Our vibrating feeder is a trough with a closed pan at the rear and slotted decks in front. This part is its side wall, one left and one right. Datum is the lower rear corner, at the underside of the pan's floor.

- **Floor:** 16 thick, to 2,160 forward. The back wall closes the rear end.
- **Flanges:** 80 x 16 bars outside, 3,520 long, at heights 0 to 16 and 334 to 350.
- **Deck bearers:** 60 square. At 2,245 and 2,792 their undersides lie 72 below the datum; at 2,935, 3,139 and 3,482, 145 below.
- **Vibrator:** hangs directly under the floor from 1,260 to 2,155. Keep out.

Springs carry the feeder at about 611 and 2,976. Up to 6.1 t of rubble (60 kN) rests on the pan, and the trough is shaken 9 mm at 1,000 a minute, about 5 g. It works outdoors. Build rate: 80 walls a year.

The wall is the web of a beam between the springs, and the floor, the back wall, the flanges and the bearers are welded to it. I cut it flat from 12 mm S355. Without bends or holes the same piece serves left and right.

It is 3,520 long and 350 high over the pan, to match the flanges. In front it reaches 150 below the datum. The lowest bearers end at 145, so their ends are backed over their full height and can be welded all round.

The step down begins at 2,170. Any deeper edge further back would run into the vibrator, which ends at 2,155. The step's lower corner is cut off at a slant. Its inner corner, at 2,170 and height 0, lies on the edge that the load pulls, and if it were sharp, shaking would start a crack there. So it has a radius of 10; the rounding ends at 2,160, 5 clear of the vibrator.

With 6.1 t in the middle of the pan, the beam carries 60 × 0.469 × 1.896 / 2.365 = 22.6 kN·m. The two plates alone would see 22.6 × 10⁶ / (2 × 12 × 350² / 6) = 46 MPa at rest. The flanges lower that and leave a reserve for shaking, which is still to be tested.

The model, in build123d:

```python
"""Feeder side."""

import math
from build123d import *

FEEDER_LENGTH = 3520
FEEDER_WALL = 350
FEEDER_T = 12
FEEDER_SIDE_OUTLINE = [(0, 0), (0, FEEDER_WALL), (-FEEDER_LENGTH, FEEDER_WALL), (-FEEDER_LENGTH, -150), (-2300, -150), (-2170, -80), (-2170, 0, 10)]  # a sharp inner corner would crack


def outline(corners, mode=Mode.ADD):
    """A polygon; a corner (u, v, radius) is rounded."""
    edges, stops = [], []
    for before, corner, after in zip(corners[-1:] + corners[:-1], corners, corners[1:] + corners[:1]):
        here = Vector(*corner[:2])
        if len(corner) > 2 and corner[2]:
            back, on = (Vector(*before[:2]) - here).normalized(), (Vector(*after[:2]) - here).normalized()
            half = math.acos(back.dot(on)) / 2
            reach = corner[2] / math.tan(half)
            stops.append((here + back * reach, here + (back + on).normalized() * corner[2] * (1 / math.sin(half) - 1), here + on * reach))
        else:
            stops.append((here,))
    for stop, following in zip(stops, stops[1:] + stops[:1]):
        if len(stop) == 3:
            edges.append(Edge.make_three_point_arc(*stop))
        if (following[0] - stop[-1]).length > 1e-6:
            edges.append(Edge.make_line(stop[-1], following[0]))
    face = Face(Wire(edges))
    add(face if face.normal_at().Z > 0 else -face, mode=mode)


with BuildPart() as part:
    with BuildSketch(Plane.XZ):
        outline(FEEDER_SIDE_OUTLINE)
    extrude(amount=FEEDER_T / 2, both=True)

result = part.part
```
